After a short circuit, a breaker's main contact arm must stay open until the load side has voltage again. A sliding armature drops in front of the arm's heel and blocks it; a magnet then lifts it clear.

The armature's axis passes through the arm's pivot. Distances are from that pivot.

- Heel: outer radius 19 mm. Its flank is 1.5 mm off the axis there and leans toward the axis by 1 in 3 going inward. It pushes sideways with about 11 N.
- Dropped, the tip reaches 17.5 mm; lifted, it must clear the heel.
- Case rib: backs the armature 1.5 mm off the axis, at 22.5 to 25.5 mm.
- Bobbin bore: 3.2 mm from 30.7 mm, widening between 31.65 and 33.15 mm to 5.2 mm.
- Winding: 36.2 to 48.8 mm. Steel pole face: 49.8 mm.
- Return spring: 2.7 mm outside, 12 mm free, 3 mm solid, acting from the pole face.

The pull needed is 6 N. Quantity is 180,000 a year.

One piece has to be magnet core and bolt at once. It is cold headed from low-carbon steel, which carries the flux, and nickel plated.

The body is 5 mm thick and, once lifted, fills the winding's whole length. Below it a 3 mm pin reaches to the heel. The cone between them lands on the bobbin's cone, which stops the drop and keeps the armature captive. At 30.4 mm long, it moves 1.9 mm between cone and pole face, and the lifted tip clears the heel by 0.4 mm.

The last 1.5 mm of the pin tapers by 0.5 mm a side, about 18°, to match the heel. The arm's thrust then helps the magnet, while friction and the spring hold the block; this balance needs a test. From the case rib to the heel the pin overhangs about 4 mm, so 11 N bends it with only some 17 MPa.

A pocket, 3 mm wide and 7 mm deep, takes the spring completely, so the end can close on the pole face. The ring round it has 12.6 mm² and needs 1.1 T for 6 N.

The model, in FreeCAD:

```python
"""Armature. z = 0 is the tip of its pin, 17.5 mm from the arm's pivot when dropped; z runs away from the pivot, toward the pole face."""

import FreeCAD as App
import Part
from FreeCAD import Vector

MAGNET_R = 34
FRAME_L = 17
FRAME_T = 1.2
ARMATURE_D = 5
ARMATURE_PIN = 3
ARMATURE_BORE = 7
ARMATURE_DROP = 1.5
ARMATURE_LIFT = 0.4
CAM_R = 19
ARMATURE_L, ARMATURE_CONE = MAGNET_R + FRAME_L - FRAME_T - ARMATURE_LIFT - CAM_R, (14, 15.5)
ARMATURE_TAPER = 0.5  # pin and heel lean by this over the drop: friction still holds the arm, whose thrust helps the magnet


ARMATURE = [(0, 0), (ARMATURE_PIN / 2 - ARMATURE_TAPER, 0), (ARMATURE_PIN / 2, ARMATURE_DROP),
            (ARMATURE_PIN / 2, ARMATURE_CONE[0]), (ARMATURE_D / 2, ARMATURE_CONE[1]),
            (ARMATURE_D / 2, ARMATURE_L), (1.5, ARMATURE_L), (1.5, ARMATURE_L - ARMATURE_BORE), (0, ARMATURE_L - ARMATURE_BORE)]

profile = Part.Face(Part.makePolygon([Vector(x, 0, z) for x, z in ARMATURE + ARMATURE[:1]]))
piece = profile.revolve(Vector(0, 0, 0), Vector(0, 0, 1), 360)

result = piece
Part.show(result)
```
